Every outlet, switch and display of a 2U rack power unit sits in this panel. x from its centre, z from the case's underside, mm.
- Case: 441.6 between sides; floor z 1.2; cover z 86.8; ledges under the cover beyond x ±210.5.
- Case M3 screws, 8.5 behind the face: sides z 22, 66; floor x 0, ±190; cover x ±96.
- Rows z 25.5, 62.5: eight C13 bodies 25.2 × 33.2 from x −12, pitch 29.5; C19 bodies 38 × 30, x −50.5; displays 25 × 19, x −180.
- Breaker bezels 32 × 17.2: x −132, z 33, 71.3; M3 43 apart.
- Cord bushing Ø22, 19.5 over flats: (−87, 44).
- M5 earths: (−87, 18.5), (−82.5, 70).
- M3 board mounts: x −202.5, −164.5; z 10.5, 77.5.
- M3 retainers: x −82.5, 214.5; z 6.7, 81.3.
- Powder-coated after clinching; earths and screwed laps masked.
- Plugs 60 N, cord 156 N. 4,000 yearly.

The outlets leave little steel: 4 mm webs between C13 cut-outs and 3.5 mm between the rows. Plugs push and pull on exactly those webs, so I use 2 mm galvanised sheet; 1.2 mm would bend 4.6 times as far.

The panel is turret-punched and folded. Flanges on all four edges, 15 mm deep, stiffen it and take the case screws. Each of those screws gets a tapped collar that stands 1.1 mm past the flange, for 3.1 mm of thread. The top corners are notched to clear the ledges.

Cut-outs are 0.3 mm larger than outlets and bezels, and 0.5 mm larger than the displays. The bushing's hole is only 0.15 mm over, because a close hole holds its cord grip shut, and its two flats stop the cord from turning it. The board mounts and the M5 nut and stud are clinched into round holes, while the retainer holes are tapped straight into the sheet. Those four start only 0.4 to 0.9 mm from a bend, where a punched hole needs about 4 mm to stay round, so I have them drilled and tapped after folding. That takes a second set-up, with a drill jig that locates in the outlet cut-outs, and the threads are plugged while the panel is coated.

The part in CadQuery (millimetres):

```python
"""Front panel."""

import cadquery as cq

WIDTH, HEIGHT = 444, 88
SHEET = 1.2
PANEL, PANEL_R = 2, 1.6  # the webs of the front panel take the push and pull of plugs and cord
SEAM, GAP = 0.3, 0.6  # play in a screwed lap, and between an edge and a coated face
HALF, MIDDLE, RIM = WIDTH / 2, HEIGHT / 2, HEIGHT - SHEET  # the cover lies on the rim
INNER = HALF - SHEET - SEAM  # half the width of the front panel and the back wall
PANEL_RELIEF = PANEL + PANEL_R + 0.5
LEDGE, FLANGE = 11.5, 15  # return flanges of the sides; flanges of front panel and cover
FLANGE_HALF = HALF - LEDGE - GAP
SHOULDER = RIM - SHEET - GAP  # front and back end here under the ledges
FLANGE_SCREW = 8.5
COVER_SCREW_X = 96
PANEL_SCREW_X, PANEL_SCREW_Z = (-190, 0, 190), (MIDDLE - 22, MIDDLE + 22)
COLLAR = 1.1  # height of a tapped M3 collar
CLINCH = {3: 4.2, 4: 5.4, 5: 6.4}  # hole for a clinch nut or standoff
ROWS = (MIDDLE + 18.5, MIDDLE - 18.5)
C19_X, C13_X, C13_PITCH, C13_COUNT = -50.5, -12, 29.5, 8
DISPLAY_X, DISPLAY = -180, (25, 19, 8)
BREAKER_X, BREAKER_Z, BREAKER_SCREWS = -132, (71.3, 33), 43
BEZEL = (32, 17.2)
PLAY, SNUG, COAT = 0.5, 0.3, 0.15  # a bare cut-out is so much larger than a display; an outlet or bezel; the bushing, whose key it holds shut
CORD_X = -87
BUSHING = (22, 19.5)
GROUND_Z = 18.5
RETAINER_X, RETAINER_Z = (-82.5, 214.5), (MIDDLE - 37.3, MIDDLE + 37.3)
CLEAR_M3 = 3.4
EARTH_THREAD = 5
C13 = dict(recess=(22.8, 30.8))
C19 = dict(recess=(35.6, 27.6))
WALL = 1.2
METER_X = -183.5
METER_HOLES = (38, 67)
PANEL_EARTH_AT = (RETAINER_X[0], 70)
SIDES = (-1, 1)


def corners(size):
    return [(i * size[0] / 2, j * size[1] / 2) for i in SIDES for j in SIDES]


METER_POSTS = [(METER_X + x, MIDDLE + z) for x, z in corners(METER_HOLES)]
RETAINERS = [(x, z) for x in RETAINER_X for z in RETAINER_Z]
C13_PLACES = [(C13_X + i * C13_PITCH, z) for z in ROWS for i in range(C13_COUNT)]
C19_PLACES = [(C19_X, z) for z in ROWS]


def block(low, high):
    """A box between two opposite corners."""
    size = [b - a for a, b in zip(low, high)]
    return cq.Workplane("XY", origin=low).box(*size, centered=False)


def collars(d):
    """Cylinders for the tapped M3 collars, drawn inward from the outer faces of the flanges."""
    length = PANEL + COLLAR
    side = (
        cq.Workplane("YZ", origin=(INNER, 0, 0))
        .pushPoints([(FLANGE_SCREW, z) for z in PANEL_SCREW_Z])
        .circle(d / 2)
        .extrude(-length)
    )
    floor = (
        cq.Workplane("XY", origin=(0, 0, SHEET))
        .pushPoints([(x, FLANGE_SCREW) for x in PANEL_SCREW_X])
        .circle(d / 2)
        .extrude(length)
    )
    top = (
        cq.Workplane("XY", origin=(0, 0, RIM))
        .pushPoints([(s * COVER_SCREW_X, FLANGE_SCREW) for s in SIDES])
        .circle(d / 2)
        .extrude(-length)
    )
    return side.union(side.mirror("YZ")).union(floor).union(top)


def cutout(kind):
    return [size + 2 * WALL + SNUG for size in kind["recess"]]


def double_d(d, flats):
    plane = cq.Workplane("XZ", origin=(CORD_X, 0, MIDDLE))
    flat = cq.Workplane("XZ", origin=(CORD_X, 0, MIDDLE)).rect(flats, 2 * d).extrude(-PANEL)
    return plane.circle(d / 2).extrude(-PANEL).intersect(flat)


relief = PANEL_RELIEF

# web with the flanges at floor and cover
length = INNER - relief
part = (
    block((-length, 0, SHEET), (length, FLANGE, RIM))
    .edges("|X and <Y")
    .fillet(PANEL + PANEL_R)
    .cut(
        block((-length, PANEL, SHEET + PANEL), (length, FLANGE, RIM - PANEL))
        .edges("|X and <Y")
        .fillet(PANEL_R)
    )
)

# notches for the ledges
part = part.cut(
    cq.Workplane("XY", origin=(0, 0, RIM))
    .pushPoints([(s * HALF, 0) for s in SIDES])
    .box(2 * (HALF - FLANGE_HALF), 2 * FLANGE, 2 * relief)
)

# side flanges
side = (
    block((FLANGE_HALF + PANEL, 0, SHEET + relief), (INNER, FLANGE, SHOULDER))
    .edges("|Z and >X and <Y")
    .fillet(PANEL + PANEL_R)
    .cut(
        block((FLANGE_HALF + PANEL, PANEL, SHEET + relief), (INNER - PANEL, FLANGE, SHOULDER))
        .edges("|Z and >X and <Y")
        .fillet(PANEL_R)
    )
)
part = part.union(side).union(side.mirror("YZ"))

# cut-outs for outlets, displays, breakers and the cord bushing
part = part.cut(
    cq.Workplane("XZ")
    .pushPoints(C13_PLACES)
    .rect(*cutout(C13))
    .pushPoints(C19_PLACES)
    .rect(*cutout(C19))
    .pushPoints([(DISPLAY_X, z) for z in ROWS])
    .rect(DISPLAY[0] + PLAY, DISPLAY[1] + PLAY)
    .pushPoints([(BREAKER_X, z) for z in BREAKER_Z])
    .rect(BEZEL[0] + SNUG, BEZEL[1] + SNUG)
    .pushPoints([(BREAKER_X + s * BREAKER_SCREWS / 2, z) for z in BREAKER_Z for s in SIDES])
    .circle(CLEAR_M3 / 2)
    .extrude(-PANEL)
)
part = part.cut(double_d(*[size + COAT for size in BUSHING]))

part = part.union(collars(3 + PANEL)).cut(collars(3))

part = part.cut(
    cq.Workplane("XZ")
    .pushPoints(RETAINERS)
    .circle(3 / 2)  # for plug retainers; drilled and tapped M3 after folding, being so near the bends
    .pushPoints([(CORD_X, GROUND_Z)])
    .circle(CLINCH[5] / 2)
    .pushPoints([PANEL_EARTH_AT])
    .circle(EARTH_THREAD / 2)  # for the earth stud
    .pushPoints(METER_POSTS)
    .circle(CLINCH[3] / 2)  # for the blind standoffs
    .extrude(-PANEL)
)

result = part
```
